Between a process chamber's ISO-F 200 flange and the base of a turbomolecular pump goes a vacuum-tight shell that must contain a bursting rotor and carry 16 kN m if it seizes. Measured from its flange face, the base offers a 233.9 mm neck, 9.5 mm high, with an O-ring, and on a 252 mm circle sixteen M8 threads and eight 8 mm dowels standing 10 mm proud, each 17° anticlockwise from every second thread, seen from above; the screws must press 80 kN onto a stack of 224 mm rings, which need 1 mm to stretch and end in a 219.9 mm collar from 134.5 to 136.5 mm, with the flanges still 1 mm apart. Rotor blades 212 mm across reach 142 mm, a 212.8 mm screen pack 5.4 mm thick lies at 146.5 mm under a 2 mm snap ring, the inlet face may reach 197 mm, and 600 a year will meet chlorine and fluorine gas.

Stainless 304 suits both duties: it resists the gas, and it stretches a long way before it tears, which absorbs burst energy. The case is turned, then drilled.

- **Wall.** It is 4.5 mm thick round a 226 mm bore, 1 mm clear of the rings. A seizure shears it at 16,000,000 / (2π × 115.25² × 4.5) = 43 MPa. Containment still needs a crash test.
- **Clamping shoulder.** An inner step presses on the top ring's collar, and a 220 mm bore centres it. Inside the collar's 0.3 mm chamfer, the pressure is 80,000 N / 1,804 mm² = 44 MPa.
- **Lower flange.** It is 21.5 mm thick, with blind 8.2 mm holes for the dowels. 
- **Seal.** A tapered lead-in guides the 234 mm bore over the O-ring.
- **Inlet.** A 213.2 mm recess holds the screen pack on a ledge 2.1 mm wide, with a groove above for the snap ring. Below it, a 214 mm bore clears the blade tips by 1 mm.

The model, in OpenSCAD:

```openscad
/* Case. Its lower face is z = 0, 1 mm above the base's flange face, from which the brief measures. */

$fn = 96;
TURNED_FN = 360;  // facets of the large turned faces
eps = 0.01;

CLEAR = [[3, 3.4], [4, 4.5], [5, 5.5], [6, 6.6], [8, 9], [10, 11]];  // screw size, clearance hole
EDGE = 0.5;
PAD_H = 15;
LEG_H = 33;
PLATE_T = 11;
PLATE_Z = PAD_H + LEG_H;
BASE_Z = PLATE_Z + PLATE_T;
BASE_H = 144;
FLANGE_R = 134;
NECK_R = 117;
NECK_H = 9.5;
CASE_Z = BASE_Z + BASE_H + 1;  // the flanges stay apart: the screws, at 8 N m, clamp the stator stack
CASE_R = 117.5;
CASE_BORE_R = 113;
CASE_H = 158;
CASE_FLANGE_T = 21.5;
// Bolts: [m, r, n, start]
CASE_BOLTS = [8, 126, 16, 0];
DOWELS = [8, CASE_BOLTS[1], 8, 17];
DOWEL_H = 10;
DOWEL_HOLE = 8.2;
INLET_R = 142.5;  // ISO-F 200
INLET_T = 16;
INLET_RECESS_R = 106.6;
INLET_BOLTS = [10, 130, 12, 15];
SCREEN_Z = 150.5;
SCREEN_T = 0.4;
LEDGE_R = 104.5;
FRAME_T = 5;
SNAP_GROOVE = 2.2;
SNAP_DEPTH = 1;
SHROUD_R = 107;
STEP_R = 110;
STEP_H = 2;
ROW_GAP = 1.5;
// Stator: [height, t]
UPPER = [10, 1];
MIDDLE = [7, 1];
LOWER = [5, 0.6];
// Row: [stator, height]
ROWS = [[UPPER, 15], [MIDDLE, 11], [LOWER, 7.5], for (i = [1:5]) [LOWER, 5.5]];
DRAG_Z = CASE_Z - 4;
DRAG_FLANGE_T = 14.5;
STAGE_H = [for (row = ROWS) row[1] + row[0][0] + 2 * ROW_GAP];

function sum_from(v, i) = i < len(v) ? v[i] + sum_from(v, i + 1) : 0;

STATOR_Z = DRAG_Z + DRAG_FLANGE_T + sum_from(STAGE_H, 1);  // the top stator
SPACER_H = STAGE_H[1] - ROWS[1][0][1];  // the top spacer
STACK_TOP = STATOR_Z + UPPER[1] + SPACER_H;
SHROUD_TOP = STATOR_Z + STAGE_H[0] - ROW_GAP;

neck = CASE_H - INLET_T;
stack = STACK_TOP - CASE_Z;
shroud = SHROUD_TOP - CASE_Z;
ledge = SCREEN_Z - FRAME_T;

function arc(x, y, r, from, to, steps = 16) =
    [for (i = [0:steps]) let (a = from + (to - from) * i / steps) [x + r * cos(a), y + r * sin(a)]];

module circle_of(bolts) {
    for (i = [0:bolts[2] - 1])
        rotate([0, 0, bolts[3] + 360 * i / bolts[2]])
            translate([bolts[1], 0, 0])
                children();
}

// Clearance hole through a flange that stands on z = 0
module hole(m, t) {
    translate([0, 0, -eps])
        cylinder(d = lookup(m, CLEAR), h = t + 2 * eps);
}

// Blind hole with a drill point
module dowel_hole() {
    rotate_extrude()
        polygon([
            [0, -eps], [DOWEL_HOLE / 2, -eps],
            [DOWEL_HOLE / 2, DOWEL_H], [0, DOWEL_H + 0.3 * DOWEL_HOLE]
        ]);
}

// Half section of the turned case
module section() {
    polygon(concat(
        [
            [CASE_BORE_R, NECK_H], [NECK_R, NECK_H], [NECK_R, 1.5], [NECK_R + 0.8, 0],
            [FLANGE_R - EDGE, 0], [FLANGE_R, EDGE],
            [FLANGE_R, CASE_FLANGE_T - EDGE], [FLANGE_R - EDGE, CASE_FLANGE_T]
        ],
        arc(CASE_R + 2, CASE_FLANGE_T + 2, 2, 270, 180),
        arc(CASE_R + 3, neck - 3, 3, 180, 90),
        [
            [INLET_R - 1, neck], [INLET_R, neck + 1],
            [INLET_R, CASE_H - 1], [INLET_R - 1, CASE_H],
            [INLET_RECESS_R + EDGE, CASE_H], [INLET_RECESS_R, CASE_H - EDGE],
            [INLET_RECESS_R, ledge], [LEDGE_R, ledge],
            [LEDGE_R, shroud + 2.5], [SHROUD_R, shroud], [SHROUD_R, stack],
            [STEP_R, stack], [STEP_R, stack - STEP_H + EDGE],
            [CASE_BORE_R, stack - STEP_H + EDGE]
        ]
    ));
}

module case() {
    difference() {
        rotate_extrude($fn = TURNED_FN)
            section();
        // snap ring groove
        translate([0, 0, SCREEN_Z + SCREEN_T])
            cylinder(r = INLET_RECESS_R + SNAP_DEPTH, h = SNAP_GROOVE, $fn = TURNED_FN);
        circle_of(DOWELS)
            dowel_hole();
        circle_of(CASE_BOLTS)
            hole(CASE_BOLTS[0], CASE_FLANGE_T);
        translate([0, 0, neck])
            circle_of(INLET_BOLTS)
                hole(INLET_BOLTS[0], INLET_T);
    }
}

case();
```
